- Cover for the front of a laboratory bench, below the opening through which a robot arm reaches onto a deck.
- Datum: bench middle, floor, and the front of the face plate on which the cover lies.
- The face plate has a window 888 mm wide that starts at 370 mm height. The cover closes it up to the deck's surface at 635 mm and must not stand higher, as arm and plates pass just above.
- M4 threads in the face plate: 465 mm either side of the middle, at 385 and 620 mm.
- The deck's front edge is bent down behind the cover, from 635 to 614.5 mm, 0.5 mm behind the face plate's front.
- Room: a moving cable chain, up to 373 mm high, passes 10 mm in front of the face plate. The next bench's cover follows at a pitch of 960 mm.
- It carries only itself, and is wiped with 70% ethanol.
- 140 are needed a year.

This is a flat cover with no load, so it is a plain sheet: 2 mm aluminium, laser cut and powder coated, without bends.

It is 275 mm high, from 360 mm, which is 10 mm below the window's lower edge, to the deck's surface at 635 mm. Any higher, and it would take height from the arm's opening. The width of 958 mm overlaps the face plate by 35 mm beside the window and leaves 2 mm to the next cover.

Four 4.5 mm holes match the M4 threads. At its lower edge the 2 mm sheet leaves 8 mm to the moving chain; a rim folded toward the front there would use up that room.

Between the screws the sheet is free over almost its whole width. If someone pushes its upper edge, it gives 0.5 mm and then rests on the deck's bent edge. The lower edge rests on the 28 mm high strip of face plate below the window, which it overlaps by 10 mm. If it ended level with the window's edge, 10 N from a wiping hand would bend it a few millimetres into the window.

The model, in build123d:

```python
"""Front panel."""

from build123d import *

PITCH = 960
WIDTH = PITCH - 1  # leaves a seam between neighbours
BAR = 30
FRONT_T = 2
SILL = (342, 370)
FRONT_LAP = 10  # the lower edge rests on the face plate below the window
DECK_Z = 635
LEG_X = (PITCH - BAR) / 2
PANEL_SCREW_Z = (385, 620)
Y = Vector(0, 1, 0)
CUT = Mode.SUBTRACT
SIDES = (-1, 1)
CLEAR = {3: 3.4, 4: 4.5, 5: 5.5, 6: 6.6}


def about(size, middle=0):
    return middle - size / 2, middle + size / 2


def patch(u, v, r=0, mode=Mode.ADD):
    """A rectangle between the limits u and v, in a sketch."""
    with Locations((sum(u) / 2, sum(v) / 2)):
        RectangleRounded(u[1] - u[0], v[1] - v[0], r, mode=mode) if r else Rectangle(u[1] - u[0], v[1] - v[0], mode=mode)


def holes(places, along, d, depth, **kind):
    return [dict(at=tuple(at), along=tuple(along), d=d, depth=depth, **kind) for at in places]


def passing(places, along, m, depth, **kind):
    return holes(places, along, CLEAR[m], depth + 3, **kind)


def drill(table):
    """Cuts a table of holes; depth reaches to the drill's point, threads are plain."""
    tools = []
    for h in table:
        r = h.get("ream", h["d"]) / 2
        wall = [(r, h["depth"] - 0.6 * r), (0, h["depth"])]
        if "tap" in h:
            mouth = [(h["tap"] / 2, 0), (h["tap"] / 2, h["tap_depth"]), (r, h["tap_depth"])]
        elif "countersink" in h:
            mouth = [(h["countersink"] / 2, 0), (r, h["countersink"] / 2 - r)]
        elif "counterbore" in h:
            mouth = [(h["counterbore"][0] / 2, 0), (h["counterbore"][0] / 2, h["counterbore"][1]), (r, h["counterbore"][1])]
        else:
            mouth = [(r, 0)]
        half = Face(Wire.make_polygon([(a, 0, b) for a, b in [(0, 0), *mouth, *wall]]))
        tools.append(Solid.revolve(half, 360, Axis.Z).moved(Location(Plane(h["at"], z_dir=h["along"]))))
    add(tools, mode=CUT)


PANEL_HOLES = passing([(s * LEG_X, -FRONT_T, z) for s in SIDES for z in PANEL_SCREW_Z], Y, 4, FRONT_T)

with BuildPart() as part:
    with BuildSketch(Plane.XZ):
        patch(about(WIDTH - 1), (SILL[1] - FRONT_LAP, DECK_Z), 2)
    extrude(amount=FRONT_T)
    drill(PANEL_HOLES)

result = part.part
```
